Under the deck of a battery cart, a short beam has to carry the side of the battery opening and also hold the main fuse. It runs between the backs of two cross beams that stand 600 mm apart. Seen from the deck's underside, a loose battery cover lies 71 mm down and must pass over the fuse. The fuse holder is 36 mm high, weighs 160 g and has 6 mm feet with two M5 x 12 screws 96 mm apart; it faces the battery. A load's foot can put 49 kN on the deck above, over a 300 mm length. 120 a year.

A channel gives a flat leg for the deck's edge and a flat back for the fuse, and sawing it to 600 mm is nearly all the work. I take 120 x 55 x 6 mm in S235.

The foot puts 49 kN x (150 - 37.5) mm = 5.5 kN m at mid-span. With its folded corners the channel has a section modulus of 43,600 mm³, so the stress is about 126 MPa.

The fuse's two holes are tapped M5 through the back. The screws pass 6 mm of foot, which leaves them the full 6 mm of wall. I set the holes 33 mm below the channel's middle, 93 mm under the deck. The holder's top is then 75 mm down, 4 mm below the cover, and its lower edge is 51 mm below the middle. The flat of the back ends at 48 mm, where the bend begins, so the last 3 mm of the holder stand free; the screws sit well within the flat.

CAD program (CadQuery, mm):

```python
"""Fuse stringer.

y points down from the channel's middle: the deck's underside is at y = -60. The fuse lies against the back at z = 0.
"""

import cadquery as cq

RIM_H = 120
RIM_W = 55
RIM_T = 6
BEAM_YS = (300, 1130, 1730)  # backs of the cross beams, from the cart's middle; this part runs between the first pair
STRINGER_L = 2 * BEAM_YS[0]
FUSE_SCREW = 48
FUSE_DROP = 33
SIDES = (-1, 1)
ON_FLOOR = (True, True, False)


def channel(length, width, leg, wall):
    """A channel along x: its back on z = 0, its legs toward +z."""
    # Folded channel; its root radii of one wall aren't drawn
    inside = cq.Workplane("XY", origin=(0, 0, wall)).box(length, width - 2 * wall, leg, centered=ON_FLOOR)
    return cq.Workplane("XY").box(length, width, leg, centered=ON_FLOOR).cut(inside)


def make_stringer():
    return channel(STRINGER_L, RIM_H, RIM_W, RIM_T)


FUSE_HOLES = [(side * FUSE_SCREW, FUSE_DROP) for side in SIDES]

result = make_stringer().cut(
    cq.Workplane("XY").pushPoints(FUSE_HOLES).circle(5 / 2).extrude(RIM_T)
)
```
